Line the body of an 80 mm wafer butterfly valve with a single part that seals the disc, the stem's passages and both pipe flanges, for water at up to 110 °C and 16 bar. Centred on the pipe's axis, the body offers a land of 90 mm bore and 34 mm width, flanked by 104 mm recesses that run out to faces 46 mm apart, on which the flanges close; the part must be folded in. The disc has a spherical rim of 78.8 mm diameter, 4 mm wide, and makes 10,000 quarter-turn cycles on a 12.65 mm stem, its flat hub ends, 23 mm across, standing 37.4 mm above and below the axis; yearly need 5,000.

EPDM stands hot water and is soft enough to fold in over the land, so one moulding can do all three sealing jobs.

- **Disc:** a 77.4 mm bore gives 0.7 mm of squeeze a side. This band is 8 mm wide, 2 mm more than the rim on each side, so a disc stopped slightly off still seals. Beyond it the bore opens to 81 mm, and the rim runs in gradually. The mould can part at the band's edge, which keeps flash off the sealing line.
- **Stem:** flats 27 mm across, 36.5 mm from the axis, press 0.9 mm onto the hub ends. The 12 mm holes grip the stem.
- **Flanges:** a bead from 84 to 94 mm diameter stands 1 mm proud at each face. The flanges press its 7 mm lip to 6 mm, about 14%.
- **Hold:** a 34 mm channel between the lips straddles the land, so the disc cannot drag the seat along the pipe.

The model, in build123d:

```python
"""Seat."""

from build123d import *

TIGHT = 0.1
RING_W, SEAT_PROUD = 46, 1  # EN 558 series 20 over the metal; PN16 flanges press the seat's beads flush
LAND_D = 90
LAND_W = 34
SEAT_D = 104
SEAT_BORE = 77.4
SEAT_BAND = 8
HUB_END = 37.4
HUB_SQUEEZE = 0.9
BASE_FACE = Plane((0, 0, 0), (1, 0, 0), (0, 0, -1))
UP = (Align.CENTER, Align.CENTER, Align.MIN)
CUT = Mode.SUBTRACT

face = RING_W / 2 + SEAT_PROUD
half = [(SEAT_BAND / 2, SEAT_BORE), (face - 1.5, 81), (face, 84), (face, 94), (face - 0.6, 95), (face - 0.6, SEAT_D), (LAND_W / 2, SEAT_D), (LAND_W / 2, LAND_D + TIGHT)]
with BuildPart() as p:
    with BuildSketch():
        Polygon(*[(x, d / 2) for x, d in half], *[(-x, d / 2) for x, d in half[::-1]], align=None)
    revolve(axis=Axis.X)
    with Locations(Plane.XY, BASE_FACE), Locations((0, 0, HUB_END - HUB_SQUEEZE)):  # flats that seal on the hubs
        Cylinder(13.5, 5, align=UP)
    Cylinder(6, SEAT_D, mode=CUT)  # grips the stem

result = p.part
```
